- Guides a turning water stem and backs its high-pressure seal. Depths run from the front face of the swivel block.
- Stem: 6.97 mm across, steel, hard-chromed, 20 rpm.
- Block: O-ring recess 17.4 mm, 1.15 deep; thread M14 x 1 to depth 9; a leak room 13 mm across, drained sideways at 13.6; bore 11 mm from 15.
- The seal's back-up ring, 7 x 11 mm, starts at depth 18.5 and needs a firm face.
- A plate 6 mm thick lies on the block's front, with a 20 mm hole that must be in line with the stem.
- Pressure 1,500 bar behind the seal: 56.5 mm² × 150 MPa = 8.5 kN; half as much again in a proof test.
- Leaked water must reach the drain and never the dry side in front.
- 10 a year.

A steel stem turns in this part under load, so it is phosphor bronze. Every working face is turned on one axis.

The bore is 7.02 mm only over the last 5 mm, next to the seal. There it guides the stem and leaves the back-up ring a gap of 0.05 mm on the diameter. Further forward it opens to 7.3 mm, so a stem that runs out slightly doesn't bind.

Water that passes the seal reaches this wider bore and leaves through a 2.5 mm cross hole into the leak room. An O-ring groove in the head seals the stem, and the head's underside closes the block's O-ring recess.

The 19.98 mm head fits the plate's hole and so centres the block. The neck is weakest at the cross hole: 8.5 kN on 44 mm² is about 194 MPa, and 291 MPa in the proof test, so the bar must be hard-drawn. Two blind holes in the head take a pin spanner.

The part in build123d (millimetres):

```python
"""Roll gland. Guides the stem and backs its seal. What leaks past leaves by the cross hole, and two O-rings keep it from the hull."""

import math
from build123d import *

X, Y, Z = Vector(1, 0, 0), Vector(0, 1, 0), Vector(0, 0, 1)
CUT = Mode.SUBTRACT
GROOVE = {1: (1.35, 0.75), 1.5: (2.1, 1.15), 2: (2.6, 1.5)}  # O-ring cord: groove width, depth
POINT = 1 / math.tan(math.radians(59))  # a drill's cone, per mm of radius
LEAD_IN = 0.4
SHAFT_STEM = 7
ROLL_GLAND = (14, 9)
ROLL_GLAND_HEAD = (20, 5)
ROLL_GLAND_PCD = 14.6
GLAND_LAND, GLAND_RELIEF = 5, 7.3
ROLL_CUP = 11
ROLL_CUP_X = 18.5
LEAK_HOLE = (2.5, 11.5)


def outline(points):
    """A face through the points; one given as (u, v, "arc") lies on an arc between its neighbours."""
    with BuildSketch(mode=Mode.PRIVATE) as sketch:
        with BuildLine():
            for k, p in enumerate(points):
                q = points[(k + 1) % len(points)]
                if len(p) == 3:
                    ThreePointArc(points[k - 1], p[:2], q)
                elif len(q) == 2:
                    Line(p, q)
        make_face()
    return sketch.sketch


def turned(profile, mode=Mode.ADD):
    """A profile of (radius, z), revolved about Z."""
    revolve(Plane.XZ * outline(profile), Axis.Z, mode=mode)


def groove(r, z, width, depth):
    """Profile points of a groove, toward rising z; a negative depth lies in a bore."""
    return [(r, z - width / 2), (r - depth, z - width / 2), (r - depth, z + width / 2), (r, z + width / 2)]


def circle(pcd, count, start=0, centre=(0, 0)):
    angles = [math.radians(start + 360 * k / count) for k in range(count)]
    return [(centre[0] + pcd / 2 * math.cos(a), centre[1] + pcd / 2 * math.sin(a)) for a in angles]


def seat(at, way):
    """The place whose z points along way."""
    return Location(Plane(at, x_dir=Y if abs(way.X) > 0.9 else X, z_dir=way))


def on_y(y, points, way):
    return [seat((x, y, z), Y * way) for x, z in points]


def on_z(z, points, way=1):
    return [seat((x, y, z), Z * way) for x, y in points]


def sink(places, steps):
    """Holes of one form: steps are (diameter, depth) down from each place."""
    with BuildPart(mode=Mode.PRIVATE) as tool:
        points = [(d / 2, -depth) for d, depth in steps]
        turned([(0, points[0][1]), *points, *([(0, points[-1][1])] if points[-1][0] else [])])
    with Locations(*places):
        add(tool.part, mode=CUT)


def tip(d, depth):
    return [(d, depth), (0, depth + d / 2 * POINT)]


def drilled(places, d, depth):
    sink(places, [(d, 0), *tip(d, depth)])


def bored(places, d, depth):
    sink(places, [(d, 0), (d, depth)])


(m, thread), (d, t), bore, neck = ROLL_GLAND, ROLL_GLAND_HEAD, SHAFT_STEM / 2 + 0.01, ROLL_CUP / 2 - 0.01
relief, head, free, land = m / 2 - 0.8, d / 2 - 0.01, GLAND_RELIEF / 2, ROLL_CUP_X - GLAND_LAND
with BuildPart() as gland:
    turned([(free + LEAD_IN, -t), (head - LEAD_IN, -t), (head, LEAD_IN - t), (head, 0), (relief, 0), (relief, 2), (m / 2, 2), (m / 2, thread - 2.2), (m / 2 - 0.7, thread - 1.5),
            (neck, thread - 1.5), (neck, ROLL_CUP_X - 0.3), (neck - 0.3, ROLL_CUP_X), (bore, ROLL_CUP_X), (bore, land), (free, land - (free - bore) * POINT),
            *groove(free, -t / 2, GROOVE[1.5][0], free - bore - GROOVE[1.5][1])[::-1], (free, LEAD_IN - t)])
    bored(on_y(neck, [(0, LEAK_HOLE[1])], 1), LEAK_HOLE[0], ROLL_CUP)
    drilled(on_z(-t, circle(ROLL_GLAND_PCD, 2), -1), 2.5, 3)

result = gland.part
```
